At the right end of a toy scooter's frame, a cover closes the axle housing and gives the 10 mm rear axle its outermost support, with about 220 N on it at the proof load. The housing is a tube 65 mm across with a 3 mm end wall; the wall has three 3.9 mm holes on a 22 mm radius round the axle, which a driver can reach from inside while the frame is open. A loose 19 mm spacer turns against the cover's outer face, 24.5 mm beyond the end wall, and the wheel's middle is 65 mm beyond that wall. Yearly need: 60,000.

Supporting the axle this far out shortens the wheel's lever. The bore is narrowest 18.5 mm beyond the frame, which leaves 46.5 mm to the wheel's middle.

The cover is a polypropylene moulding, a 2.5 mm shell that laps 8 mm over the housing with 0.2 mm of room. A central boss, 16.8 mm across, runs from the end wall out to the spacer's face. Its bore is cored by two pins that meet at 10.25 mm, so each side has draft and the axle still runs freely.

Three bosses stand on the end wall and take 3.5 mm screws from inside the frame. No screw head shows or can be reached once the frame is closed. The outer edge is rounded to 14 mm. Six 4.4 mm holes pierce the crown.

The part in CadQuery (millimetres):

```python
"""Axle cover."""

import math
import cadquery as cq

THIN = 2.5
DRAFT = 1
AXLE = 10
RUNNING = 0.25
PILOT = 2.8
TUBE_R = 34
RIGHT_END = 95
COVER_LAP, COVER_CROWN, COVER_END = 8, 20, 24.5  # axle cover
END_SCREWS = cq.Workplane("XY").polarArray(22, 30, 360, 3)  # hold the axle cover


def lean(height, draft=DRAFT):
    return abs(height) * math.tan(math.radians(draft))


def post(r, z0, z1, draft=0.7):
    """A round post, radius r at z0, that narrows toward z1."""
    return cq.Solid.makeCone(
        r, r - lean(z1 - z0, draft), abs(z1 - z0), cq.Vector(0, 0, z0), cq.Vector(0, 0, z1 - z0)
    )


def pilot(d, z0, z1):
    """A cored hole, d across at mid depth, open at z0."""
    return post((d + lean(z1 - z0, 0.6)) / 2, z0, z1, 0.6)


def bearing(d, z0, waist, z1):
    """A cored bore whose two pins meet at its waist, d across."""
    return turned((0, z0), (d / 2 + lean(waist - z0, 0.6), z0), (d / 2, waist), (d / 2 + lean(z1 - waist, 0.6), z1), (0, z1))


def turned(*points):
    """Points (r, z) revolved about z."""
    return cq.Workplane("XZ").polyline(points).close().revolve(360, (0, 0, 0), (0, 1, 0))


r, rim, crown = TUBE_R - lean(RIGHT_END - COVER_LAP) + 0.2, -COVER_LAP, COVER_CROWN
outside = turned((0, rim), (r + THIN, rim), (r + THIN - 0.5, crown), (0, crown)).faces(">Z").edges().fillet(14)
inside = turned((0, rim), (r, rim), (r - 0.45, crown - THIN), (0, crown - THIN)).faces(">Z").edges().fillet(14 - THIN)
cover_holes = (
    cq.Workplane("XY")
    .workplane(offset=10)
    .polarArray(16, 0, 360, 6)
    .circle(2.2)
    .extrude(crown - 10)
)

result = (
    outside.cut(inside)
    .union(post(8.4, crown, COVER_END))
    .union(post(8.4, crown, 0))
    .cut(bearing(AXLE + RUNNING, 0, crown - 1.5, COVER_END))
    .union(END_SCREWS.eachpoint(post(3.9, crown - 1.5, 0)))
    .cut(END_SCREWS.eachpoint(pilot(PILOT, 0, crown - 4)))
    .cut(cover_holes)
)
```
